A belt drives the main crankshaft of a laboratory shaker, and this part passes the belt's pull to the shaft. Heights are measured downward from the underside of the counterweight above it.

- Platform speed up to 500 rpm. The motor gives 100 W at 1,500 rpm, its limit, and has a pulley of 56 mm pitch diameter.
- Belt: V-belt, section Z, 10 mm wide and 6 mm high, its top 2.5 mm outside the pitch line. Its middle runs at 20 mm.
- Motor axis 157 mm from the shaft, adjustable.
- Shaft: 16.97 mm across, with a flat 7 mm from the axis. It ends at 27 mm, with an M6 thread for a bolt and a 25 mm washer.
- Two more counterweights sweep over the belt at the same height as the first.
- Runs for days on end.
- 600 a year.

With a pitch diameter of 150 mm the motor turns at 500 × 150 / 56 = 1,340 rpm, near its rated speed and still below it. Torque at the shaft is then 100 / 157 × 150 / 56 = 1.7 N m.

I turn the pulley from 6061-T6 and cut groove and bore in one chucking, so that the belt runs true. The groove has 38 degree flanks, as the standard asks at this diameter, where the belt is bent only a little. It is 9 mm deep, so the 6 mm belt wedges on its flanks and never touches the bottom.

A 40 mm hub, 12 mm long, sets the 16 mm rim below the sweeping weights and gives room for an M5 set screw, which bears on the shaft's flat.

Hub and rim make 28 mm, 1 mm more than the shaft's end. The washer therefore presses on the pulley and not on the shaft, and clamps pulley and counterweight together.

The part in CadQuery (millimetres):

```python
"""Drive pulley, drawn upside down: z runs downward from the counterweight's underside."""

import math
import cadquery as cq

TAIL_D = 17
BELT = (10, 6)
BELT_OVER = 2.5
GROOVE = 9
BIG_PULLEY = (150, TAIL_D, 40, 38)
RIM = 16
HUB = 12


def turned(*profile):
    """A round body through the points (diameter, z)."""
    return (
        cq.Workplane("XZ")
        .polyline([(d / 2, z) for d, z in profile])
        .close()
        .revolve(360, (0, 0, 0), (0, 1, 0))
    )


def make_pulley(pitch, bore, hub, angle):
    rim, mid, floor = pitch + 2 * BELT_OVER, HUB + RIM / 2, BELT[0] / 2 - GROOVE * math.tan(math.radians(angle / 2))
    pulley = turned((bore, 0), (hub, 0), (hub, HUB), (rim, HUB), (rim, mid - BELT[0] / 2), (rim - 2 * GROOVE, mid - floor), (rim - 2 * GROOVE, mid + floor),
                    (rim, mid + BELT[0] / 2), (rim, HUB + RIM), (bore, HUB + RIM))
    screw = cq.Workplane("XZ", origin=(0, 0, HUB / 2)).circle(2.5).extrude(hub)  # M5 set screw
    return pulley.cut(screw)


result = make_pulley(*BIG_PULLEY)
```
